At the bottom left of a refrigerator's front there are three unused hinge holes. Design a cover that hides them all.

Positions are from the cabinet's centre line and the floor. The holes are at 240 and 284 mm to the left, both 43 mm high, and at 262 mm, 33 mm high. Each goes through 0.6 mm painted sheet into 5 mm steel tapped M5, and a screw may reach 9 mm behind the front face.

The cabinet's front ends at 298.5 mm to the left and 20 mm above the floor. The door's underside passes at 62 mm high, and its rear face stands 12 mm in front of the cabinet when shut.

The cover gets splashed when the floor is washed and may be knocked by shoes. We build 3,000 refrigerators a year, with one cover each.

The cover must span three holes and stay clear of a moving door. It is a shallow ABS cap, 66 x 38 mm and 6 mm high, moulded in one piece. Mounted from 21 to 59 mm above the floor, it leaves 3 mm under the door, and its face stays 6 mm behind the door's rear.

The two upper holes take its screws; the third disappears behind the face. Walls and face are 2 mm thick, and the back is hollow.

Each screw has a 14 mm boss that reaches down to the cabinet. The screw therefore clamps solid plastic against steel and cannot bend the face inwards. Counterbores 10.4 mm wide and 3.5 mm deep sink the 2.75 mm heads below the surface, where shoes and cloths do not catch them.

The seat under each head is 2.5 mm thick. An M5 x 10 screw then fills the 5 mm thread and ends 7.5 mm behind the front.

The part in FreeCAD (millimetres):

```python
"""Spare cover. Covers the lower hinge's unused place at the bottom left.

The origin lies on the cabinet's front face, 262 mm left of its centre line
and 40 mm above the floor; y points up and z to the front.
"""

import math
import FreeCAD as App
import Part
from FreeCAD import Vector

DRAFT = 1
HINGE_SCREWS = ((-22, 43), (22, 43), (0, 33))  # x from the cover's middle, height above the floor


def outline(w, d, r, z):
    """A rounded rectangle around the z axis."""
    x, y = w / 2 - r, d / 2 - r
    centres = ((x, y), (-x, y), (-x, -y), (x, -y))
    arcs = [
        Part.makeCircle(r, Vector(cx, cy, z), Vector(0, 0, 1), 90 * i, 90 * (i + 1))
        for i, (cx, cy) in enumerate(centres)
    ]
    edges = []
    for i, arc in enumerate(arcs):
        following = arcs[(i + 1) % 4]
        edges += [arc, Part.makeLine(arc.Vertexes[-1].Point, following.Vertexes[0].Point)]
    return Part.Wire(edges)


def block(w, d, h, r):
    """A drafted block that stands on z = 0 and narrows away from it."""
    inset = h * math.tan(math.radians(DRAFT))
    bottom = outline(w, d, r, 0)
    top = outline(w - 2 * inset, d - 2 * inset, r - inset, h)
    return Part.makeLoft([bottom, top], True, True)


def peg(d, h, at):
    """The same, round; it stands on at, and a negative h hangs down."""
    inset = abs(h) * math.tan(math.radians(DRAFT))
    return Part.makeCone(d / 2, d / 2 - inset, abs(h), Vector(*at), Vector(0, 0, h))


cover = block(66, 38, 6, r=3)
cover = cover.cut(block(62, 34, 4, r=1))
for x, z in HINGE_SCREWS[:2]:
    cover = cover.fuse(peg(14, -4, (x, 3, 4))).removeSplitter()
    cover = cover.cut(peg(10.4, -3.5, (x, 3, 6)))
    cover = cover.cut(Part.makeCylinder(5.5 / 2, 6, Vector(x, 3, 0)))

result = cover.removeSplitter()
Part.show(result)
```
